We need 60 a year of the upright body that joins the foot plate of a manipulator's turret to its top plate, 504.3 mm higher, and carries 2.1 kN·m of bending in the arm's plane with 8 kN of compression. When the forearm swings out sideways, nearly as much bending acts across that plane instead. Both plates are welded to it, and six M10 screws on a 194 mm circle, with 16 mm heads, must stay reachable on the foot plate outside it. Air tubes run inside: measured from the foot plate, a 10 mm tube leaves at 153.3 mm and a 10 and a 6 mm tube together at 277.3 mm, both towards a cabinet at right angles to the arm, and one 10 mm tube leaves on the opposite side, also at 277.3 mm.

A round tube suits this job: it is stiff in every direction, and the air lines run inside it. The screw heads leave a circle of 178 mm free. A standard 165.1 mm tube keeps about 6 mm all round for the weld and the key.

With a 3.5 mm wall the section modulus is 70 cm³. Bending gives 2,100,000 / 70,300 = 30 MPa and compression another 5 MPa, which is low for S235.

The piece is sawn square to 504.3 mm, so the two plates end up parallel, and then drilled. Its three holes are 22 mm, which takes the two tubes side by side in a rubber bush. All three lie at right angles to the arm, where bending in the arm's plane causes almost no stress. Bending across that plane does reach them. At the two opposite holes the section modulus falls to 58 cm³, so even the full 2.1 kN·m gives 2,100,000 / 58,000 = 36 MPa, and compression adds 5 MPa. The edge of a hole sees up to three times that, about 123 MPa, which is still well under the 235 MPa at which S235 yields.

CAD program (build123d, mm):

```python
"""Barrel."""

from build123d import *

T13 = 12.7
COLUMN_D = 165.1
COLUMN_WALL = 3.5
FOOT_Z = 1483
BARREL_Z, BARREL_TOP = FOOT_Z + T13, 2000
CABINET_Z = 1761
TUBE_HOLES = [(0, -112), (0, 12)]
TUBE_HOLE = 22
LOW, HIGH = (Align.CENTER, Align.CENTER, Align.MIN), (Align.CENTER, Align.CENTER, Align.MAX)
Y = Vector(0, 1, 0)


def along(point, way, across=None):
    """A place at point whose z runs that way."""
    return Plane(point, x_dir=across, z_dir=way).location


def drilled(places, d, deep):
    """Plain holes that run down the -z of each place."""
    with Locations(*places):
        Cylinder(d / 2, deep, align=HIGH, mode=Mode.SUBTRACT)


def round_tube(d, wall, length):
    with BuildPart() as tube:
        Cylinder(d / 2, length, align=LOW)
        Cylinder(d / 2 - wall, length, align=LOW, mode=Mode.SUBTRACT)
    return tube.part


BARREL_HOLES = [(-1, CABINET_Z + z - BARREL_Z) for _, z in TUBE_HOLES] + [(1, CABINET_Z + TUBE_HOLES[1][1] - BARREL_Z)]

with BuildPart() as barrel:
    add(round_tube(COLUMN_D, COLUMN_WALL, BARREL_TOP - BARREL_Z))
    drilled([along((0, side * COLUMN_D / 2, z), side * Y) for side, z in BARREL_HOLES], TUBE_HOLE, 20)

result = barrel.part
```
